With a door of the generator open, nobody may reach the radiator fan, which turns at 1,875 rpm. A slotted guard surrounds the fan on the engine's side and ends at the sheet shroud on the radiator. But the guard hangs lower than the shroud, and leaves an opening beneath it. Design the piece that closes it.

Take the shroud's front face, its underside and the centre line as zero. The guard's edge stops 1 mm in front of the shroud's face. Its flat bottom is 70 mm below the underside and reaches 90 mm to each side; from there its sides slope up and out, and meet the underside's level at 187 mm. The shroud's bottom wall runs 65 mm back to the radiator. The fan's blade tips pass 44 mm above the underside.

A coolant hose runs past on one side, so stay within 205 mm of the centre line. Expect a push by hand, engine heat and vibration. 300 a year.

The opening is up to 70 mm high and some 370 mm wide, enough for a whole hand, with the blades 44 mm above. A plain plate in line with the shroud's face shuts it.

The plate hangs 72 mm below the shroud, 2 mm lower than the guard. It is 192 mm wide at the bottom and 376 mm at the top, so it covers the guard's edge all the way up. Only the 1 mm gap in front of it remains, too narrow for a finger. Tapered like this, it also stays 17 mm inside the limit set by the hose.

Its upper edge is folded back into a 24 mm flange that lies under the shroud's bottom wall. This gives a lap to weld, and stiffens the plate against a push.

I use 2 mm DC01, laser cut and bent once, which needs no tooling at 300 a year. The two lower corners are rounded to 5 mm. Black powder coat finishes it.

The part in FreeCAD (millimetres):

```python
"""Shroud apron. Closes the fan guard under the shroud

Drawn where it stands in the generator set: the shroud's front face is x = 1545, its underside z = 488
and the centre line y = 0. x runs toward the radiator, z up.
"""

import math
import FreeCAD as App
import Part
from FreeCAD import Vector

SHEET = 2
CORE_Z0 = 490
SHROUD_X = 1545
GUARD_BOTTOM = 418

top, half = CORE_Z0 - SHEET, 188

# Folded sheet. The inner bend radius is one thickness
inner, outer = SHEET, 2 * SHEET
bend = Vector(SHROUD_X + outer, -half, top - outer)
diagonal = Vector(-math.sqrt(0.5), 0, math.sqrt(0.5))
a = Vector(SHROUD_X, -half, top - 14)
b = bend + Vector(-outer, 0, 0)
c = bend + Vector(0, 0, outer)
d = Vector(SHROUD_X + 24, -half, top)
e = Vector(SHROUD_X + 24, -half, top - SHEET)
f = bend + Vector(0, 0, inner)
g = bend + Vector(-inner, 0, 0)
h = Vector(SHROUD_X + SHEET, -half, top - 14)
section = Part.Wire([
    Part.LineSegment(a, b).toShape(),
    Part.Arc(b, bend + diagonal * outer, c).toShape(),
    Part.LineSegment(c, d).toShape(),
    Part.LineSegment(d, e).toShape(),
    Part.LineSegment(e, f).toShape(),
    Part.Arc(f, bend + diagonal * inner, g).toShape(),
    Part.LineSegment(g, h).toShape(),
    Part.LineSegment(h, a).toShape(),
])
fold = Part.Face(section).extrude(Vector(0, 2 * half, 0))

# Apron below the fold, with its two lower corners rounded
low = GUARD_BOTTOM - SHEET
points = [(96, low), (half, top - 14), (-half, top - 14), (-96, low), (96, low)]
outline = Part.makePolygon([Vector(SHROUD_X, y, z) for y, z in points])
apron = Part.Face(outline).extrude(Vector(SHEET, 0, 0))
corners = [
    edge for edge in apron.Edges
    if abs(edge.CenterOfMass.z - low) < 0.01 and abs(abs(edge.CenterOfMass.y) - 96) < 0.01
]
apron = apron.makeFillet(5, corners)

piece = fold.fuse(apron).removeSplitter()

result = piece
Part.show(result)
```
